The lab wants one standard probe with each robot arm, 20 a year. It touches surfaces from many directions, so its tip is a ball, smaller than 10 mm.

It screws into the arm's end piece, which is 13.5 mm across. Take the centre of that front face as datum, z outward. The M4 thread there is 7.5 mm deep, and the probe shall use 6 mm of it and then stop, always at the same height. A load of 10 g may hang from the ball. The arm is weak, so the probe should weigh no more than 4 g. It is handled daily in a dry room and shouldn't rust or need paint.

Bare metal that is handled daily points to stainless steel, and 303 turns well. The whole probe is round, so turning makes all of it. The threaded end is cut first, together with the shoulder's underside; then the stud is held by its thread while ball and shoulder are turned and polished.

The ball is 7.9 mm across, with its centre 6.7 mm above the end piece. Ball, shoulder and thread together are about 0.4 cm³, or 3.2 g.

The threaded end is 6 mm long. Above it a shoulder, 6 mm across and flat below, stops on the end piece's face, so the ball always stands at the same height. A plain 4 mm neck would only jam on the thread's run-out, and each quarter turn more would sink the ball by 0.18 mm. The shoulder reaches from the face up to 2.6 mm. Under it is a thread relief, 2.9 mm across and 1.5 mm long; that leaves 4 mm of full thread, plenty for 10 g. The end piece's thread runs 1.5 mm deeper, so the tip never reaches its end. The inner corner between shoulder and ball is rounded by 0.5 mm. The relief's corners have only 0.2 mm: at 0.5 mm the upper one would ride on the 3.3 mm mouth of the end piece's thread and hold the shoulder 0.1 mm off. The thread's end has a 0.5 mm chamfer to start it.

The part in OpenSCAD (millimetres):

```openscad
// Ball stud.

$fn = 96;
eps = 0.01;

STUD_D = 4;
STUD_IN = 6;
STUD_CHAMFER = 0.5;
SHOULDER_D = 6;
SHOULDER_L = 2.6;
SHOULDER_R = 0.25;
STUD_COVE = 0.5;
BALL_D = 7.9;
BALL_Z = 6.7;
// the corner clears the 3.3 mouth of the end piece's thread, so that the shoulder seats
RELIEF_D = 2.9;
RELIEF_L = 1.5;
RELIEF_R = 0.2;

function arc(x, y, r, from, to, steps = 24) =
    [for (i = [0:steps]) let (a = from + (to - from) * i / steps) [x + r * cos(a), y + r * sin(a)]];

// Half of shoulder and ball, as radius and height over the end piece's front face.
module head_section() {
    intersection() {
        offset(r = -STUD_COVE) offset(delta = STUD_COVE) {
            translate([0, SHOULDER_L / 2])
                offset(r = SHOULDER_R) offset(delta = -SHOULDER_R)
                    square([SHOULDER_D, SHOULDER_L], center = true);
            translate([0, SHOULDER_L])
                square([STUD_D, SHOULDER_L], center = true);  // joins shoulder and ball
            translate([0, BALL_Z])
                circle(d = BALL_D);
        }
        translate([0, -eps])
            square([BALL_D, BALL_Z + BALL_D]);
    }
}

// Half of thread and relief; the relief's core ends inside the head.
module stud_section() {
    relief_x = RELIEF_D / 2 + RELIEF_R;
    polygon(concat(
        [
            [0, -STUD_IN],
            [STUD_D / 2 - STUD_CHAMFER, -STUD_IN],
            [STUD_D / 2, -STUD_IN + STUD_CHAMFER],
            [STUD_D / 2, -RELIEF_L]
        ],
        arc(relief_x, -RELIEF_L + RELIEF_R, RELIEF_R, 270, 180),
        arc(relief_x, -RELIEF_R, RELIEF_R, 180, 90),
        [
            [relief_x, SHOULDER_L / 2],
            [0, SHOULDER_L / 2]
        ]
    ));
}

rotate_extrude() {
    head_section();
    stud_section();
}
```
